Design the hollow ram of an 8-tonne hydraulic jack. It rises out of the cylinder and contains a hand-wound extension screw. The datum is its lower end face.

- Load: 78.5 kN in compression.
- Below: it stands on a piston's shoulder. The piston's spigot, 26.05 mm across and 14 mm long, must hold in the ram without further parts.
- Above: the screw's head rests on the ram at 168.5 mm when wound in.
- Screw: Tr24x5, reaching 100 mm below its head. A 24 mm washer and a 13 mm screw head on its tail take another 10 mm. The washer must stop against the ram after 70 mm of travel.
- Outside: the ram slides in a 35 mm bore with an O-ring, which is pushed over the ram's top at assembly.
- Outdoor use, with oil inside the jack.
- 100,000 a year.

A tube suits this part, since the screw and its tail washer need a free bore. I use drawn 42CrMo4 tube, turned from both ends.

The bore is 25 mm, which clears the 24 mm washer. The top 30 mm stays narrower and is cut Tr24x5. Its lower edge stops the washer after 100 - 30 = 70 mm. With the screw fully out, about 24 mm of thread still engages, and the flanks bear about 97 MPa.

The outside is ground to 34.8 mm for the sliding fit and the O-ring. A 2 mm radius at the top lets the ring slip over undamaged.

At the foot, a ground 26 mm seat, 15 mm deep, grips the spigot with 0.05 mm of interference; a lead-in starts it. The end face carries 78,500 N / 379 mm² = 207 MPa, which is moderate for this steel.

CAD program (CadQuery, mm):

```python
"""Ram."""

import math
import cadquery as cq

PISTON_SPIGOT = (26, 14)
RAM_PLAY = 0.2
RAM_D, RAM_L, RAM_BORE, NUT_L, NUT_CHAMFER = 35, 168.5, 25, 30, 1
TR_D, TR_PITCH, TR_ROOT_W, TR_ANGLE, TR_CLEAR = 24, 5, 1.8, 30, 0.5
TR_MINOR = TR_D - TR_PITCH
RAM_EDGE_R = 2


def turned(*profile):
    """A solid of revolution about z, from (radius, height) corners."""
    return cq.Workplane("XZ").polyline(profile).close().revolve(360, (0, 0, 0), (0, 1, 0))


def ring(outside, inside, height):
    return cq.Workplane("XY").circle(outside / 2).circle(inside / 2).extrude(height)


def thread_grooves(root_r, open_r, top, turns):
    """One trapezoidal groove a turn, right-handed, from the height top downward."""
    flare = abs(open_r - root_r) * math.tan(math.radians(TR_ANGLE / 2))
    path = cq.Workplane(obj=cq.Wire.makeHelix(TR_PITCH, TR_PITCH, root_r))
    groove = (
        cq.Workplane("XZ")
        .polyline([(root_r, -TR_ROOT_W / 2), (open_r, -TR_ROOT_W / 2 - flare), (open_r, TR_ROOT_W / 2 + flare), (root_r, TR_ROOT_W / 2)])
        .close()
        .sweep(path, isFrenet=True)
    )
    return [groove.translate((0, 0, top - TR_PITCH * (k + 1))) for k in range(turns)]


PISTON_SEAT = [(PISTON_SPIGOT[0] / 2 + 0.5, 0), (PISTON_SPIGOT[0] / 2, 0.5), (PISTON_SPIGOT[0] / 2, PISTON_SPIGOT[1] + 1), (RAM_BORE / 2 - 0.5, PISTON_SPIGOT[1] + 3)]

ram = ring(RAM_D - RAM_PLAY, TR_MINOR, RAM_L)
ram = ram.faces(">Z").edges(cq.selectors.RadiusNthSelector(0)).chamfer(NUT_CHAMFER)
ram = ram.faces(">Z").edges(cq.selectors.RadiusNthSelector(-1)).fillet(RAM_EDGE_R)
ram = ram.cut(cq.Workplane("XY").circle(RAM_BORE / 2).extrude(RAM_L - NUT_L))
ram = ram.cut(turned((0, 0), *PISTON_SEAT, (0, PISTON_SEAT[-1][1])))
for groove in thread_grooves((TR_D + TR_CLEAR) / 2, TR_MINOR / 2 - 0.3, RAM_L + TR_PITCH / 2, NUT_L // TR_PITCH + 1):
    ram = ram.cut(groove)

result = ram
```
